Rubber way covers on a milling machine are held at their ends by clamping strips, four to a machine and all alike.
- Rubber: 1 mm thick, 200 mm wide, with two 4.5 mm holes 48 mm apart.
- Behind it: M4 threads at the same spacing, 6.2 mm deep. The screws are pan-head M4 × 8.
- One seat: the upright face of a bracket with a round top, about 61 mm in radius. The screw line lies 28.5 mm above the centre of that arc, and the strip should stay within the outline.
- Another seat, the narrowest, is a level shelf about 62 mm wide that ends 5 mm beyond the screw line.
- The strip must press the rubber down beyond the screws too, as the cover tugs at it with each stroke. Take 20 N at an end.
- Oil and swarf; hands pass near it.
- 12,000 a year.

With 12,000 wanted a year, one stamping tool that cuts outline and holes together is the cheapest way. Mild steel sheet is stiff enough. The strips are tumbled to take off the burr and then blackened.

The bracket sets the length, as the strip can stand out past the sides of the shelf. With a strip 10 mm wide, the upper edge lies 33.5 mm above the arc's centre, where the outline is 2 × √(61² − 33.5²) = 102 mm wide. The strip is therefore 100 mm long. The width of 10 mm puts its edge level with the end of the shelf.

Each end reaches 26 mm past its screw. At 2 mm thick, 20 N there bends it by 20 × 26³/(3 × 210,000 × 6.67) = 0.08 mm, so the rubber stays gripped. On the shelf that holds for only 7 mm past each screw: the last 19 mm of the strip overhang, with nothing under the rubber to press it against. At the shelf's side the same 20 N lifts the strip by 20 × 7² × (3 × 26 − 7)/(6 × 210,000 × 6.67) = 0.008 mm, so the short grip is kept. Through strip and rubber the M4 × 8 screw still has 5 mm of thread.

The holes are 4.5 mm, and the corners are rounded to 2 mm so that they do not catch a hand.

The model, in CadQuery:

```python
"""Cover strip."""

import cadquery as cq

CLEAR = {3: 3.4, 4: 4.5, 5: 5.5, 6: 6.6, 8: 9, 10: 11}
STRIP_L = 100
STRIP_W = 10
STRIP_T = 2
STRIP_R = 2
STRIP_PITCH = 48

STRIP_HOLES = [(side * STRIP_PITCH / 2, 0) for side in (-1, 1)]


def make_cover_strip():
    return (
        cq.Workplane("XY")
        .rect(STRIP_L, STRIP_W)
        .extrude(STRIP_T)
        .edges("|Z")
        .fillet(STRIP_R)
        .faces(">Z")
        .workplane(origin=(0, 0, STRIP_T))
        .pushPoints(STRIP_HOLES)
        .hole(CLEAR[4])
    )


result = make_cover_strip()
```
